An encoder has to sit behind the brake on a wheelchair's drive motor, and the brake has no holes for it. I need the piece between them.

All positions are about the motor's axis. The brake's end face is flat and 56 mm across. Three M3 screws pass through the brake into the motor on a 24 mm radius, at 90, 210 and 330 degrees, and can hold this piece too. The encoder's two M3 screws are on a 23 mm radius, at 0 and 180 degrees, and reach 3 mm beyond its flange. They must not press on the brake.

An 8 mm shaft runs through at 2,600 rpm. The cover has a 59 mm bore and leaves 6 mm of length for this piece. The only load is the 15 g encoder, but the motor gets warm. We make 20 a year.

The encoder must stay flat and square to the shaft beside a warm motor, so the piece is a plain aluminium disc rather than plastic. It is cut by laser from 3 mm 6061 sheet and anodised.

The thickness follows from the encoder's screws: they reach 3 mm, and a 0.5 mm M3 washer under each head keeps their tips 0.5 mm inside the back. Five turns of thread still hold the 15 g encoder easily. The disc also takes only half of the length that the cover allows.

Without the washers the tips would end flush with the back, which leaves no room for tolerance: such a screw may be 0.24 mm too long, and the sheet a little thin, so a tip could press on the brake.

The disc is 57 mm across, which covers the brake's face and leaves 1 mm all round inside the cover. Three 3.4 mm holes let the brake's screws clamp it, so it needs no fixings of its own. Two M3 threads for the encoder are tapped in a jig. The 12 mm hole in the middle clears the shaft by 2 mm all round.

The part in build123d (millimetres):

```python
"""Encoder plate."""

import math
from build123d import *

def sin(a):
    return math.sin(math.radians(a))


def cos(a):
    return math.cos(math.radians(a))


def polar(r, a, about=(0, 0)):
    return about[0] + r * cos(a), about[1] + r * sin(a)


def circle_of(r, count, first=0, about=(0, 0)):
    return [polar(r, first + 360 * k / count, about) for k in range(count)]


def hole(at, along, d, depth, **more):
    """A hole made in a jig. d is the thread's size if it has "tap"; "countersink" is the diameter of a 90 degree mouth."""
    return {"at": tuple(at), "along": tuple(along), "d": d, "depth": depth, **more}


Z = Vector(0, 0, 1)
CLEAR = {3: 3.4, 4: 4.5, 5: 5.5, 6: 6.6, 8: 8.5}
PITCH = {2: 0.4, 3: 0.5, 4: 0.7, 5: 0.8, 6: 1, 8: 1.25, 10: 1.5, 12: 1.75}
BRAKE_D = 56
BRAKE_SCREWS = circle_of(24, 3, 90)
ENCODER_PLATE_T = 3
ENCODER_SCREWS = circle_of(23, 2)  # each has a 0.5 mm washer under its head, which keeps its tip off the brake
ENCODER_PLATE_HOLES = [hole((*p, ENCODER_PLATE_T), -Z, 3, 6, tap=3) for p in ENCODER_SCREWS]


def drill(holes):
    cutters = []
    for h in holes:
        r, depth = h["d"] / 2, h["depth"]
        side = [(h["countersink"] / 2, 0), (r, h["countersink"] / 2 - r)] if "countersink" in h else [(r, 0)]
        if "tap_depth" in h:
            side += [(r, h["tap_depth"]), (r - h.get("pitch", PITCH[h["tap"]]) / 2, h["tap_depth"])]
        side += [(side[-1][0], depth), (0, depth + (r * cos(59) / sin(59) if h.get("point") else 0)), (0, 0)]
        cutters.append(Plane(h["at"], z_dir=h["along"]) * Solid.revolve(Face(Wire.make_polygon([(u, 0, z) for u, z in side])), 360, Axis.Z))
    if cutters:
        add(cutters, mode=Mode.SUBTRACT)


def encoder_plate_outline():
    with BuildSketch() as outline:
        Circle(BRAKE_D / 2 + 0.5)
        Circle(6, mode=Mode.SUBTRACT)
        with Locations(*BRAKE_SCREWS):
            Circle(CLEAR[3] / 2, mode=Mode.SUBTRACT)
    return outline.sketch


outline = encoder_plate_outline()
thickness = ENCODER_PLATE_T
holes = ENCODER_PLATE_HOLES

with BuildPart() as piece:
    extrude(outline, amount=thickness, dir=Z)
    drill(holes)

result = piece.part
```
